We need a part to hang a small gearbox under a 3 mm plate, one on each flank, two gearboxes per rover: 80 a year.

Measure from the output shaft's axis. The gearbox is 19 mm wide and has two 3.2 mm cross holes, 20 mm behind the axis and 8.75 mm above and below it. The plate's top is 14.5 mm above the axis, with an opening of 12.4 x 3.4 mm over the inner flank. Over the outer flank the opening is a notch, 12.4 mm long and 2.7 mm deep, open at the plate's edge. The gearbox's top touches the plate.

The wheel's inner face turns 6 mm from the outer flank, and M3 screw heads 1.65 mm high must pass it. The wheel pushes up with 6 N, 19 mm outboard of that flank. The floor is 32.5 mm below the axis. Students must be able to swap a gearbox with hand tools.

The wheel tries to tip the gearbox about its outer top edge, so the inner tab is pulled down: 6 N x 19 / 20.5 = 5.6 N. A flat T does this. Its 16 mm head rests on the plate and its 12 mm stem drops through the opening with 0.4 mm of play. The outer tab is kept in its notch by the screws.

I laser-cut it from 3 mm acrylic, which fits the opening and leaves 1.35 mm between the screw heads and the wheel. At the holes, (12 - 3.4) x 3 = 25.8 mm² remains, so the pull causes only 0.2 MPa.

The two holes are 3.4 mm, so M3 screws pass easily through tab, gearbox and tab. The foot ends 4.5 mm below the lower hole's centre, 19 mm above the floor. The foot's corners and the head's top corners are rounded to 2 mm; the two under the head stay square, to rest on the plate. The tab is symmetrical, so one shape serves all four places.

CAD program (build123d, mm):

```python
"""Motor tab. Hangs by its head on the plate; y = 0 is the height of the axle, and x = 0 is the line of the holes, 20 mm behind the axle."""

from build123d import *

CUT = Mode.SUBTRACT
wheel_d = 65
axle_z = wheel_d / 2
case_h = 23
fix_x, fix_span = 20, 17.5
fix_holes = [(fix_x, side * fix_span / 2) for side in (1, -1)]
plate_t = 3
plate_z = axle_z + case_h / 2
plate_top = plate_z + plate_t
tab_w = 12
tab_head = 16
tab_head_h = 4.5
tab_foot = 4.5
tab_hole = 3.4

neck, foot = plate_top - axle_z, -fix_span / 2 - tab_foot
with BuildPart() as tab:
    with BuildSketch() as outline:
        with Locations((0, (neck + foot) / 2)):
            Rectangle(tab_w, neck - foot)
        with Locations((0, neck + tab_head_h / 2)):
            Rectangle(tab_head, tab_head_h)
        ends = outline.vertices().group_by(Axis.Y)
        fillet(ends[0] + ends[-1], 2)
        with Locations([(0, y) for _, y in fix_holes]):
            Circle(tab_hole / 2, mode=CUT)
    extrude(amount=plate_t)

result = tab.part
```
